In a fuse switch for 125 A, a conductor leads from the lower contact of one fuse down to a cable terminal. With x to the right, y rearward and z up from the unit's middle on the busbars' front face, the contact sits on a face at y -43 with a 3 mm rivet at x -12.5, z 6.9, while the terminal is a steel frame centred on x -14.8, z -90.1, with a window 10.1 mm wide, that slides on from below; its screw presses at y -55 with about 3,300 N, and the cable, up to 11 mm thick, lies behind the conductor. A moulded floor at y -43.2 lies in front of the long run and ribs at y -40 behind it, the housing's end wall is at z -95.2, and opening the switch pulls the contact forward with 55 N.

The floor and the ribs leave 3.2 mm, so a 3 mm strip lies between them with 0.2 mm of play, and the floor takes the 55 N pull. At 12 mm wide it has 36 mm² and runs at 3.5 A/mm². It is ETP copper, made in a progressive die and silvered.

Near its top the strap steps 2.3 mm sideways, from the contact's line to the terminal's. That short step leaves about 10 mm across, or 30 mm². At the bottom it bends 12 mm forward and down again. The tongue's front then lies at y -55 for the screw, with the cable's room behind it, and the cross piece above stops the cable's end.

The tongue is 9.7 mm wide, so that the frame slides over it with 0.2 mm at each side. Its 29 mm² carries 4.3 A/mm². Both bends have an inside radius of one thickness.

The model, in OpenSCAD:

```openscad
// Outgoing strap L1.

$fn = 96;
eps = 0.01;

HALF_W = 26;
PIVOT = [-65.6, -91.6];
FUSE_X = 12.5;
FUSE_Z = 40;
BLADE_Y = -56;
BODY_END = 27;
BODY_BACK = BLADE_Y + 8;
FUSE = [-FUSE_X, FUSE_Z];  // L1
GUARD = round(10 * (PIVOT[1] + norm([BODY_BACK, FUSE[1] + BODY_END] - PIVOT) + 0.35)) / 10;
GUARD_T = 1.35;
JAW_SPAN = 58;
JAW_W = 9.5;
RIVET_HOLE = 3.1;
FEED_JAW = [FUSE[0], GUARD + GUARD_T + JAW_W / 2];
OUT_JAW = FEED_JAW - [0, JAW_SPAN + JAW_W];
THIN_BAR = 5;
TERMINAL_PITCH = 14.8;
TONGUE_Y = -55;
TONGUE_W = 9.7;
TERMINAL = -TERMINAL_PITCH;
STRAP_W = 12;
STRAP_T = 3;
STRAP_Y = -43;
PAD = STRAP_Y + STRAP_T / 2;
TONGUE = TONGUE_Y + STRAP_T / 2;
RISER_Z = -82.7;
TONGUE_END = -94.5;

function row(z, x, width = STRAP_W) = [z, x - width / 2, x + width / 2];

// Height, left and right edge of the strap, from the top down
OUT_STRAP = [
    row(14, -FUSE_X),
    row(2.7, -FUSE_X),
    row(0.2, TERMINAL),
    row(-76, TERMINAL),
    row(-77.5, TERMINAL, TONGUE_W),
    row(TONGUE_END, TERMINAL, TONGUE_W)
];

function arc(centre, r, from, to, steps = $fn / 4) =
    [for (i = [0 : steps]) let (a = from + (to - from) * i / steps) centre + r * [cos(a), sin(a)]];

// One face of the bent strip (y, z), at a distance from its middle line
function face(top, side, radius) = concat(
    [[PAD + side, top]],
    arc([PAD - radius, RISER_Z + radius], radius + side, 0, -90),
    arc([TONGUE + radius, RISER_Z - radius], radius - side, 90, 180),
    [[TONGUE + side, TONGUE_END]]
);

// A strip bent along its middle line.
module bent(top, thickness, radius, width) {
    middle = radius + thickness / 2;
    back = face(top, thickness / 2, middle);
    front = face(top, -thickness / 2, middle);
    rotate([90, 0, 90])
        linear_extrude(width, center = true)
            polygon(concat(back, [for (i = [len(front) - 1 : -1 : 0]) front[i]]));
}

// Outline (x, z), extruded from y0 to y1.
module rib(y0, y1, outline) {
    translate([0, y1, 0])
        rotate([90, 0, 0])
            linear_extrude(y1 - y0)
                polygon(outline);
}

module make_strap(rows, jaw) {
    plan = concat(
        [for (r = rows) [r[1], r[0]]],
        [for (i = [len(rows) - 1 : -1 : 0]) [rows[i][2], rows[i][0]]]
    );
    difference() {
        intersection() {
            bent(rows[0][0], STRAP_T, STRAP_T, 2 * HALF_W);
            rib(TONGUE_Y - 1, THIN_BAR, plan);
        }
        translate([jaw[0], PAD, jaw[1]])
            rotate([90, 0, 0])
                cylinder(d = RIVET_HOLE, h = STRAP_T + 2 * eps, center = true);
    }
}

make_strap(OUT_STRAP, OUT_JAW);
```
